A motor controller of 0.65 kg sits on top of a drone's rotor arm, and this part holds it down. The arm is a round tube of 50 mm; from its axis, the controller's side faces stand 25 mm out to each side, and each has two M4 threads 34 mm up and 50 mm apart along the arm. Above 42 mm the case widens, so nothing may stand higher there. Foam 3 mm thick lies between controller and tube, and must be squeezed by 1 mm and stay so. The hardest manoeuvre, with an empty tank, is at most about 4.2 g, or 27 N. The arm may not be drilled for this. It is needed 1,600 times a year, and gets wet with spray.

A strap under the tube needs no hole in the arm. I laser-cut it from 1.5 mm 5052 sheet, which rolls without cracking, and roll it to a U of 25 mm inside radius.

The screw holes are upright slots with 3 mm of travel. The fitter pulls the strap up until the foam is squeezed by 1 mm, then tightens the screws; plain holes could not take up the scatter of foam and tube.

Under the arm the strap is 36 mm wide. Its legs widen to 66 mm to reach the two screws on each side, and end at 41 mm, 1 mm below the case's ledge. A 14 mm hole lightens each leg. The narrowest section is 36 x 1.5 = 54 mm², so 27 N is no load for it. The strap is tumbled and anodised.

The part in FreeCAD (millimetres):

```python
"""Controller strap. Goes under the arm, which runs along x, and up both sides of the controller."""

import FreeCAD as App
import Part
from FreeCAD import Vector

CLEAR = {2.5: 2.9, 3: 3.4, 4: 4.5, 5: 5.5, 6: 6.6, 8: 9}
TUBE_D = 50
STRAP_T = 1.5
STRAP_W = (36, 66)
STRAP_TOP = 41
STRAP_SCREW_X = 25
STRAP_SCREW_Z = 34
STRAP_SLOT = 3
PLUS_Y = Vector(0, 1, 0)


def both(half):
    return (-half, half)


def mirrored(half):
    return half + [(-a, b) for a, b in half[::-1]]


def upright_slot(x, z, separation, d):
    """A slot along z, cut through both legs."""
    r = d / 2
    y = -TUBE_D
    low, high = z - separation / 2, z + separation / 2
    edges = [
        Part.LineSegment(Vector(x + r, y, low), Vector(x + r, y, high)).toShape(),
        Part.Arc(Vector(x + r, y, high), Vector(x, y, high + r), Vector(x - r, y, high)).toShape(),
        Part.LineSegment(Vector(x - r, y, high), Vector(x - r, y, low)).toShape(),
        Part.Arc(Vector(x - r, y, low), Vector(x, y, low - r), Vector(x + r, y, low)).toShape(),
    ]
    return Part.Face(Part.Wire(edges)).extrude(PLUS_Y * (2 * TUBE_D))


STRAP_LEG = [(STRAP_W[0] / 2, 0), (STRAP_W[0] / 2, 3), (STRAP_W[1] / 2, 27), (STRAP_W[1] / 2, STRAP_TOP)]
STRAP_EYE = (14, 20)  # diameter and height of the hole that lightens each leg

r = TUBE_D / 2
outer = r + STRAP_T
x = -STRAP_W[0] / 2

# half ring under the arm
ring = Part.Wire([
    Part.Arc(Vector(x, -outer, 0), Vector(x, 0, -outer), Vector(x, outer, 0)).toShape(),
    Part.LineSegment(Vector(x, outer, 0), Vector(x, r, 0)).toShape(),
    Part.Arc(Vector(x, r, 0), Vector(x, 0, -r), Vector(x, -r, 0)).toShape(),
    Part.LineSegment(Vector(x, -r, 0), Vector(x, -outer, 0)).toShape(),
])
strap = Part.Face(ring).extrude(Vector(STRAP_W[0], 0, 0))

# legs
legs = []
for y in (r, -r - STRAP_T):
    points = [Vector(a, y, b) for a, b in mirrored(STRAP_LEG)]
    leg = Part.Face(Part.makePolygon(points + points[:1]))
    legs.append(leg.extrude(PLUS_Y * STRAP_T))
strap = strap.multiFuse(legs).removeSplitter()

# screw slots and eyes
cuts = [upright_slot(x, STRAP_SCREW_Z, STRAP_SLOT, CLEAR[4]) for x in both(STRAP_SCREW_X)]
cuts.append(Part.makeCylinder(STRAP_EYE[0] / 2, 2 * TUBE_D, Vector(0, -TUBE_D, STRAP_EYE[1]), PLUS_Y))
for tool in cuts:
    strap = strap.cut(tool)

result = strap.removeSplitter()
Part.show(result)
```
